- It joins three things on one axis: a robot's side plate, a front wheel's gear motor and that wheel's bearing housing.
- Datum: the plate's outer face; z outward, mm.
- Side plate: 8 thick, bore 62, four M5 threads on a 75 circle.
- Gear motor: front face at z 26, spigot 32 x 3, four M5 threads on a 40 circle. Its 52 mm body reaches inward through the plate. Its screws (heads 8.5) go in from the wheel's side.
- Bearing housing: face at z 85, spigot 49 x 3, flange 66, four M4 clearance holes on a 57 circle.
- Between motor and housing turns a 20 mm coupling that takes up 0.4 mm of offset at most.
- Wheel load: 270 N upright at z 113, with 216 N sideways 100 mm below the axis. Motor torque 8 N m.
- Outdoors, splash water.
- 200 a year.

The coupling forgives only 0.4 mm, so motor seat and housing seat must share an axis. The plate spigot lies on it too, to put the wheel in its place. One turned aluminium piece does that, where a bracket with separate plates would add up errors.

A 62 mm spigot and an 86 mm flange, 6 thick, sit in and on the plate. The body is 66 mm, as wide as the housing's flange. Inside, a 55 mm bore clears the motor by 1.5 mm all round. A 6.5 mm wall carries the motor, and a 49 mm bore beyond it takes the housing's spigot. That bore also lets the motor's screw heads pass, which reach 48.5 mm across.

The wheel bends the cup with 270 x 0.113 + 216 x 0.1 = 52 N m. The ring of 66 by 55 mm has a modulus of 14,600 mm³, so the stress is under 4 MPa. The fits set the wall here, not strength.

Four M4 threads, 10 mm deep, take the housing's screws.

The model, in CadQuery:

```python
"""Motor cup."""

import cadquery as cq

FIT = 0.03
LEAD = 0.5
CLEAR = {5: 5.5}  # ISO 273
THREAD_L = 10
MOUNT_Y = 227  # from the robot's middle to the bearing housing's face
END_D = 66
END_SPIGOT = 49
END_CIRCLE = 57
MOTOR_SPIGOT = 32
MOTOR_CIRCLE = 40
MOTOR_WALL = 6.5
MOTOR_Y = 168
PLATE_Y = 134
PLATE_T = 8
PLATE_OUT = PLATE_Y + PLATE_T
SEAT_SPIGOT, SEAT_FLANGE_D, SEAT_FLANGE_T, SEAT_CIRCLE = 62, 86, 6, 75
CUP_FACE, CUP_L = MOTOR_Y - PLATE_OUT, MOUNT_Y - PLATE_OUT
CUP = [(SEAT_SPIGOT - FIT, -PLATE_T, 0), (SEAT_FLANGE_D, 0, SEAT_FLANGE_T), (END_D, SEAT_FLANGE_T, CUP_L)]
CUP_BORE = [(55, -PLATE_T, CUP_FACE), (MOTOR_SPIGOT, CUP_FACE, CUP_FACE + MOTOR_WALL), (END_SPIGOT, CUP_FACE + MOTOR_WALL, CUP_L)]


def stepped(steps, bore=False, lead=LEAD):
    """The (r, z) line of a row of diameters, with a lead-in on every edge that stands out."""
    inward, points = 1 if bore else -1, []
    for k, (d, start, end) in enumerate(steps):
        for z, other, way in ((start, k - 1, 1), (end, k + 1, -1)):
            drop = (steps[other][0] - d) / 2 * inward if 0 <= other < len(steps) else lead
            points += [(d / 2 + inward * lead, z), (d / 2, z + way * lead)][::way] if drop > 0 else [(d / 2, z)]
    return points


def holes(circle, start_angle, d, depth, top):
    """Four holes on a circle, down from a height."""
    return (
        cq.Workplane("XY", origin=(0, 0, top))
        .polarArray(circle / 2, start_angle, 360, 4)
        .circle(d / 2)
        .extrude(-depth)
    )


cup = (
    cq.Workplane("XZ")
    .polyline(stepped(CUP) + stepped(CUP_BORE, bore=True)[::-1])
    .close()
    .revolve(360, (0, 0, 0), (0, 1, 0))
    .cut(holes(SEAT_CIRCLE, 45, CLEAR[5], SEAT_FLANGE_T, SEAT_FLANGE_T))
    .cut(holes(MOTOR_CIRCLE, 45, CLEAR[5], MOTOR_WALL, CUP_FACE + MOTOR_WALL))
    .cut(holes(END_CIRCLE, 0, 4, THREAD_L, CUP_L))
)

result = cup
```
